On each rear arm of the drone a satellite antenna stands under a dome. This part is the foot that joins both to the motor housing.

Take the dome's axis as the centre and the housing's flat top as zero. A spigot 22 mm square, with 7 mm corners, stands 4 mm above that top, with its middle 3 mm toward the aircraft. The antenna's lead comes up through it. The antenna's round foot is 38 mm across and must stand at height 6, on the axis, bonded down so that no water reaches the housing. The dome's rim is 56 mm across and lands at height 6 too. It has four holes for 2.2 mm screws on a radius of 25.5, at 45° to the arm.

A hard landing puts less than 2 N on it. Outdoors in rain; 200 a year.

Three things have to line up here: a spigot off centre, an antenna and a dome. A flat ring 6 mm high does it, printed lying down in PA12 powder.

The opening is 22.2 mm square, so it slips over the spigot with 0.1 mm for glue at each side and sets the dome's direction. Its farthest corner is 15.2 mm from the axis. The antenna's foot reaches 19, which leaves at least 3.8 mm of ledge all round for the bond that keeps water out.

The outside starts at a radius of 22 and flares to 28 under the dome's rim. Four 7 mm bosses stand 1 mm proud of it, so that there is a wall round the screws. These come from below: their heads lie in 4.8 mm bores and clamp the last 2 mm. The dome and base are therefore screwed together first and then bonded to the housing as one unit.

The part in CadQuery (millimetres):

```python
"""Dome base."""

import cadquery as cq

MOUNT_TOP = 22
ANTENNA_X = 15
DOME_X = 18
DOME_D = 56
DOME_Z = 28
DOME_SCREW_R = 25.5
CLEAR_SMALL = 2.5


def posts(d, spots, z0, z1):
    """Upright bosses or holes."""
    return spots.circle(d / 2).extrude(z1 - z0).translate((0, 0, z0))


def screws():
    return cq.Workplane("XY").polarArray(DOME_SCREW_R, 45, 360, 4)


def oval(x0, x1, half, z, r, depth):
    return (
        cq.Workplane("XY", origin=((x0 + x1) / 2, 0, z))
        .rect(x1 - x0, 2 * half)
        .extrude(depth)
        .edges("|Z")
        .fillet(r)
    )


height = DOME_Z - MOUNT_TOP
base = (
    cq.Workplane("XZ")
    .polyline([(0, 0), (DOME_D / 2 - 6, 0), (DOME_D / 2, 2.5), (DOME_D / 2, height), (0, height)])
    .close()
    .revolve(360, (0, 0, 0), (0, 1, 0))
    .edges("%CIRCLE")
    .edges(">>Z[1]")
    .fillet(1)
)
base = (
    base.union(posts(7, screws(), 1, height))
    .cut(oval(ANTENNA_X - DOME_X - 11.1, ANTENNA_X - DOME_X + 11.1, 11.1, 0, 7, height))
    .cut(posts(CLEAR_SMALL, screws(), 0, height))
    .cut(posts(4.8, screws(), 0, height - 2))
)

result = base
```
